This gear turns one wheel leg of a crop robot and also ends its travel. Heights are from the bearing ring that it stands on.

- Shaft: 45 mm, with an 8 mm key. The bearing ring is 60.7 across. A disc and a locknut clamp the gear from above, at 22 mm.
- Housing round it: a 74.9 mm bore up to height 4, then a flat top.
- Pinion: module 2, 18 teeth, 20°, 16 mm face from height 5 to 21, axis 58 mm away.
- Torque: 117 N·m at peak, both ways.
- Stop: a loose, greased dog, 4 thick at height 0.5 to 4.5, swings about a pin 54 mm from the shaft's axis; its nose reaches to 29.5. The gear must push it over from either side, past half a turn each way, and let it go again. At straight ahead the striking point faces away from the pin, a quarter turn from the key.
- Closed, greased case. 160 a year.

A centre distance of 58 with 18 teeth of module 2 leaves 40 teeth for this gear. At 117 N·m the tooth force is 117 / 0.04 = 2.9 kN. The contact pressure is 475 × √(2,925 / (16 × 36) × 58/40), about 1,290 MPa, too much for steel that is only quenched and tempered. So it is 42CrMo4 with induction-hardened teeth: turned, broached for the key, hobbed, ground in the bore and phosphated.

The teeth may not run in the housing. A hub 56 across and 5 high lifts them 1 mm over its top and stands fully on the bearing ring. The teeth are 17 wide and cover the pinion's 16.

The stop needs no extra piece on the gear. A lug milled on the hub reaches out to 36.5 mm, 1 mm short of the bore, and meets the dog. Its flanks are radial, so on the way back they throw the dog over without locking.

The model, in CadQuery:

```python
"""Steering gear."""

import math
import cadquery as cq

SHAFT_D = 45
MODULE = 2
GEAR_TEETH = 40
BACKLASH = 0.1
GEAR_L = 22
GEAR_HUB_D = 56
GEAR_HUB_L = 5
LUG_R = 36.5
LUG_ANGLE = 8
STEER_KEY = (8, 7, 25)  # DIN 6885 B


def sin(angle):
    return math.sin(math.radians(angle))


def cos(angle):
    return math.cos(math.radians(angle))


def tan(angle):
    return math.tan(math.radians(angle))


def teeth(count, z, length):
    """Involute teeth, 20 degrees, with one tooth on x."""
    pitch = MODULE * count / 2
    base, root, tip = pitch * cos(20), pitch - 1.25 * MODULE, pitch + MODULE
    involute = lambda r: math.degrees(math.sqrt((r / base) ** 2 - 1) - math.acos(base / r))
    half = lambda r: 90 / count - math.degrees(BACKLASH / 2 / pitch) + involute(pitch) - involute(r)
    fillet_top, middle = root + 0.4 * MODULE, 180 / count
    dedendum, flank = ([(r, half(r)) for r in (low, (low + high) / 2, high)] for low, high in ((fillet_top, pitch), (pitch, tip + 0.3)))
    blend = [
        (root, half(fillet_top) + math.degrees(0.4 * MODULE / root)),
        (root + 0.12 * MODULE, half(fillet_top) + math.degrees(0.11 * MODULE / root)),
        (fillet_top, half(fillet_top)),
    ]
    polar = lambda point, side: (point[0] * cos(middle - point[1]), side * point[0] * sin(middle - point[1]))

    gap = cq.Workplane("XY", origin=(0, 0, z)).moveTo(*polar(blend[0], -1))
    for arc in (blend, dedendum, flank):
        gap = gap.threePointArc(polar(arc[1], -1), polar(arc[2], -1))
    gap = gap.lineTo(*polar(flank[-1], 1))
    for arc in (flank, dedendum, blend):
        gap = gap.threePointArc(polar(arc[1], 1), polar(arc[0], 1))
    gap = gap.close().extrude(length).val()

    gaps = cq.Workplane("XY").polarArray(0, middle, 360, count).eachpoint(lambda loc: gap.moved(loc))
    return cq.Workplane("XY", origin=(0, 0, z)).circle(tip).extrude(length).cut(gaps)


GEAR_KEYWAY = SHAFT_D / 2 + 3.3


def gear_hub():
    """With the stop lug, which points away from the dog when the wheel runs straight ahead."""
    tip, r = LUG_R * tan(LUG_ANGLE / 2), GEAR_HUB_D / 2
    lug = (
        cq.Workplane("XY")
        .polyline([(0, 0), (-tip, -LUG_R), (tip, -LUG_R)])
        .close()
        .extrude(GEAR_HUB_L)
        .edges("|Z")
        .edges("<Y")
        .fillet(0.5)
    )
    return (
        cq.Workplane("XY")
        .circle(r)
        .extrude(GEAR_HUB_L)
        .union(lug)
        .edges("|Z")
        .edges(cq.selectors.BoxSelector((-r, -r, -1), (r, -r / 2, GEAR_HUB_L + 1)))
        .fillet(3.5)
    )


bore = (
    cq.Workplane("XZ")
    .polyline([
        (0, 0),
        (SHAFT_D / 2 + 0.5, 0),
        (SHAFT_D / 2, 0.5),
        (SHAFT_D / 2, GEAR_L - 0.5),
        (SHAFT_D / 2 + 0.5, GEAR_L),
        (0, GEAR_L),
    ])
    .close()
    .revolve(360, (0, 0), (0, 1))
)
keyway = cq.Workplane("XY").box(GEAR_KEYWAY, STEER_KEY[0], GEAR_L, centered=(False, True, False))

gear = (
    teeth(GEAR_TEETH, GEAR_HUB_L, GEAR_L - GEAR_HUB_L)
    .union(gear_hub())
    .cut(bore)
    .cut(keyway)
)

result = gear
```
